This part carries a centrifuge rotor's yoke and two ring balancers on the drive. Heights are in mm from the start of the drive's cone.
- Drive: 25 mm shaft, cone of 15° a side, 16 mm nose ending at 50. A 10 mm screw from above pulls with 2.5 kN. The cone must centre the rotor.
- Stack with 28 mm bores: balancer 4 to 46, yoke to 93, balancer to 135.
- Below 4, the lower balancer's recess widens from 49 mm across to 64 mm at -14.
- A nut's M20 x 1.5 shank, 135 to 110, clamps the stack with 10 kN. The screw's 16 mm clip moves down to 97.
- An 8 x 5 x 25 mm key at 71 drives the yoke with 6 N m; its keyway is 2 mm deep.
- Two 8 x 4 mm magnets on a 46 mm circle, 3 to 6 mm above a sensor at -25.
- Wiped with 70% ethanol.
- 2,000 a year.

Only the cone may centre the rotor, so the bore has a matching 15° cone and clears shaft and nose by 0.25 mm a side. A second close fit would fight it.

The hub is turned from aged 17-4PH bar, which is stainless and hard enough for a cone that is fitted again and again. Cone and outer seat are ground together so that they run true. The seat is 27.97 mm, a sliding fit in the 28 mm bores.

The stack stands on a shoulder about 46 mm across. The hub stops 1 mm short of the nut's face, so the nut clamps the stack and not the hub. The weakest section lies just above the shoulder, where the cone is still wide: 10,000 / 204 = 49 MPa.

The key's seat is 3.1 mm deep and leaves 2.6 mm over the bore. Under the thread, an 18.5 mm bore gives the moving clip 1.25 mm a side. The foot widens to 62 mm to hold the magnets, sunk 0.5 mm and so 4.5 mm above the sensor. It stays 1 mm inside the recess, measured radially.

CAD program (CadQuery, mm):

```python
"""Hub; z = 0 is its foot, 21 mm below the start of the drive's cone."""

from math import radians, tan
import cadquery as cq

PIVOT_Z = 92
YOKE_HALF = 21
PIN_DROP = 1
BOSS_DROP = 26
BAL_H = 60
BAL_BORE = 28
RECESS_FLOOR_R = 24.5
RECESS_Z = 42
YOKE_Z = PIVOT_Z + PIN_DROP
UPPER_Z, LOWER_Z = YOKE_Z + YOKE_HALF, YOKE_Z - BOSS_DROP
NUT_Z, SHOULDER_Z = UPPER_Z + RECESS_Z, LOWER_Z - RECESS_Z
HUB_D, HUB_L, FOOT_R = BAL_BORE - 0.03, NUT_Z - 1, 31
KEY_W = 8
KEY_H = 5
KEY_L = 25
KEY_SUNK = 3.1
KEY_SEAT = cq.Plane(origin=(HUB_D / 2 - KEY_SUNK, 0, PIVOT_Z), xDir=(0, 0, 1), normal=(1, 0, 0))
DRIVE_D, DRIVE_L, DRIVE_ANGLE, NOSE_D = 25, 21, 15, 16
DRIVE_PLAY = 0.25  # a side, round shaft and nose: only the cone bears
CONE_START = DRIVE_L - DRIVE_PLAY / tan(radians(DRIVE_ANGLE))
CONE_END = CONE_START + (DRIVE_D - NOSE_D) / 2 / tan(radians(DRIVE_ANGLE))
DRIVE_BORE, NOSE_BORE = DRIVE_D + 2 * DRIVE_PLAY, NOSE_D + 2 * DRIVE_PLAY
HUB_OUTSIDE = [(FOOT_R, 0), (FOOT_R, LOWER_Z - BAL_H), (RECESS_FLOOR_R - 1, SHOULDER_Z), (HUB_D / 2, SHOULDER_Z),
               (HUB_D / 2, HUB_L - 1.5), (HUB_D / 2 - 0.6, HUB_L)]
HUB_SEAT = [(DRIVE_BORE / 2 + 2.5, 0), (DRIVE_BORE / 2, 4), (DRIVE_BORE / 2, CONE_START), (NOSE_BORE / 2, CONE_END)]
MAGNET_H = 4
MAGNET_R = 23
MAGNET_HOLE = 8.1
MAGNET_SUNK = 0.5
NUT_THREAD = 20
NUT_PITCH = 1.5
HUB_TAP_L = 28
HUB_CORE_L = 40


def make_key():
    return cq.Workplane(KEY_SEAT).slot2D(KEY_L, KEY_W).extrude(KEY_H)


hub = (
    cq.Workplane("XZ")
    .polyline(HUB_OUTSIDE + [(NOSE_BORE / 2, HUB_L)] + HUB_SEAT[::-1])
    .close()
    .revolve(360, (0, 0, 0), (0, 1, 0))
)
# round the rims of the foot and the shoulder
hub = hub.faces("<Z").edges(cq.selectors.RadiusNthSelector(-1)).fillet(1)
hub = hub.faces("|Z").faces("<Z[1]").edges(cq.selectors.RadiusNthSelector(-1)).fillet(1)

hub = (
    hub.faces(">Z")
    .workplane(origin=(0, 0, HUB_L))
    .cboreHole(NUT_THREAD - NUT_PITCH, NUT_THREAD, HUB_TAP_L, HUB_CORE_L)
)
hub = hub.cut(make_key())
hub = (
    hub.faces("<Z")
    .workplane(origin=(0, 0, 0))
    .pushPoints([(side * MAGNET_R, 0) for side in (1, -1)])
    .hole(MAGNET_HOLE, MAGNET_SUNK + MAGNET_H)
)

result = hub
```
